A dead cart is freed by swinging a brake lever sideways about a vertical pivot, but the lever lies deep in the hull, so this part must bring its movement to an opening in the front wall, where a hand can reach it. From the lever's end, which lies 66 mm forward of the pivot, needs 30 N there and has an M6 thread 12 mm deep facing forward, a gearbox 115 mm across blocks the way, with its axis 92 mm forward at the same height; the deck is 88 mm above, and the front wall stands 162 mm forward, with its opening from 22 mm below to 66 mm above. The hull is closed but may be damp, and 120 carts are built a year.

The straight way is blocked, so a 6 mm rod goes over the gearbox. It runs 16 mm forward, rises 67 mm, passes over with 6.5 mm to spare, and turns down 24 mm behind the opening, which makes a handle. It stops 7 mm short of the front wall.

The handle is 218 mm from the lever's pivot, so 30 N at the lever becomes 30 × 66/218 = 9 N at the hand. The worst bending is in the thread's core, 4.8 mm across: 9 × 150 mm makes about 130 MPa, which S235 stands.

The end is threaded and screws 10 mm into the lever. A sideways push on the raised handle also tries to turn the rod in its thread, so it needs a lock nut there.

All bends lie in one plane with the same 10 mm radius, so one bending tool does them. Zinc plating keeps off the damp.

The model, in CadQuery:

```python
"""Release rod. Screwed into the left brake's lever, and locked by a nut; its origin is that lever's end, and y points up."""

import math
import cadquery as cq

SPROCKET_X = 300
SPROCKET_Z = 102
MODULE = 3
MESH_ANGLE = 160
LAY_TEETH = 17
GEAR_TEETH = 39
CENTRES = MODULE * (GEAR_TEETH + LAY_TEETH) / 2
LAY_X = SPROCKET_X + CENTRES * math.cos(math.radians(MESH_ANGLE))
MOTOR_X = {-1: SPROCKET_X, 1: 2 * LAY_X - SPROCKET_X}
LEVER_R = 66
LEVER_THREAD = 10
ROD_D, ROD_BEND, ROD_X, ROD_Z = 6, 10, (224, 360), (169, 145)  # from the left brake over the right gearbox to the front opening
ROD_PATH = [(x - MOTOR_X[1] - LEVER_R, z - SPROCKET_Z) for x, z in (
    (MOTOR_X[1] + LEVER_R - LEVER_THREAD, SPROCKET_Z), (ROD_X[0], SPROCKET_Z), (ROD_X[0], ROD_Z[0]), (ROD_X[1], ROD_Z[0]), (ROD_X[1], ROD_Z[1]))]

start, foot, top, front, end = ROD_PATH
path = (
    cq.Workplane("XY")
    .moveTo(*start)
    .lineTo(foot[0] - ROD_BEND, foot[1])
    .tangentArcPoint((ROD_BEND, ROD_BEND))
    .lineTo(top[0], top[1] - ROD_BEND)
    .tangentArcPoint((ROD_BEND, ROD_BEND))
    .lineTo(front[0] - ROD_BEND, front[1])
    .tangentArcPoint((ROD_BEND, -ROD_BEND))
    .lineTo(*end)
    .wire()
)

rod = cq.Workplane("YZ", origin=(-LEVER_THREAD, 0, 0)).circle(ROD_D / 2).sweep(path)

result = rod
```
